Shooting targets are clamped to long level bars on a robot's mast. Each bar comes apart in the middle for transport; this is one half. Datum: the mast's middle, outward positive.

- Target clamps fit 35 mm square. The half must reach at least 1,050 mm, and be no longer than 1,350 mm when taken off.
- A sleeve, 36 mm square inside, covers the first 175 mm. Spacers of 10 mm diameter cross it level at 20 and 130 mm and must pass through this part.
- A post with a 36 mm square opening supports it from 257 to 317 mm. There two screws with 4 mm points enter level at 287 mm, one from each side.
- Load: up to 282 N, at worst at the free end.
- Outdoors, fitted and removed by hand.
- 400 a year.

Past the post the bar is a cantilever. I make it 1,200 mm long, starting 1 mm from the middle so that two halves never jam in the sleeve. The end is then 884 mm from the post's face, and 282 N gives 249 Nm.

The clamps fix the outside at 35 mm, which leaves the wall. A 1.5 mm wall has a section modulus of about 2,054 mm³ and sees 121 MPa. S355 leaves nearly three times that before it yields, and the half weighs only about 1.8 kg. Beyond the post it bends by about 9 mm at that load.

The tube is sawn and drilled in a jig, so that any half fits any sleeve. All holes run level through mid-height, where vertical bending stresses the metal least. They are 10.5 mm for the spacers and 5 mm, through both walls, for the two screws' points, which keep the bar from sliding out.

The part in FreeCAD (millimetres):

```python
"""Rail."""

import FreeCAD as App
import Part
from FreeCAD import Vector

CLEARANCE = {3: 3.4, 4: 4.5, 5: 5.5, 6: 6.6, 8: 9, 10: 10.5, 12: 13}
TUBE_WALL = 1.5
POST_X = 287
RAIL_SIZE = 35
TUBE_CORNER = 3
RAIL_START, RAIL_LENGTH = 1, 1200
DOG_HOLE = 5
SPLICE_BOLT_X = (20, 130)


def rounded_bar(width, height, corner):
    bar = Part.makeBox(RAIL_LENGTH, width, height, Vector(RAIL_START, -width / 2, -height / 2))
    return bar.makeFillet(corner, [e for e in bar.Edges if abs(e.BoundBox.XLength - RAIL_LENGTH) < 0.01])


def tube(width, height, wall, corner=TUBE_CORNER):
    outer = rounded_bar(width, height, corner)
    inner = rounded_bar(width - 2 * wall, height - 2 * wall, corner - wall)
    return outer.cut(inner)


def holes(diameter, places):
    return [
        Part.makeCylinder(diameter / 2, 2 * RAIL_SIZE, Vector(x, -RAIL_SIZE, 0), Vector(0, 1, 0))
        for x in places
    ]


rail = tube(RAIL_SIZE, RAIL_SIZE, TUBE_WALL)
rail = rail.cut(holes(CLEARANCE[10], SPLICE_BOLT_X))
rail = rail.cut(holes(DOG_HOLE, [POST_X]))

result = rail
Part.show(result)
```
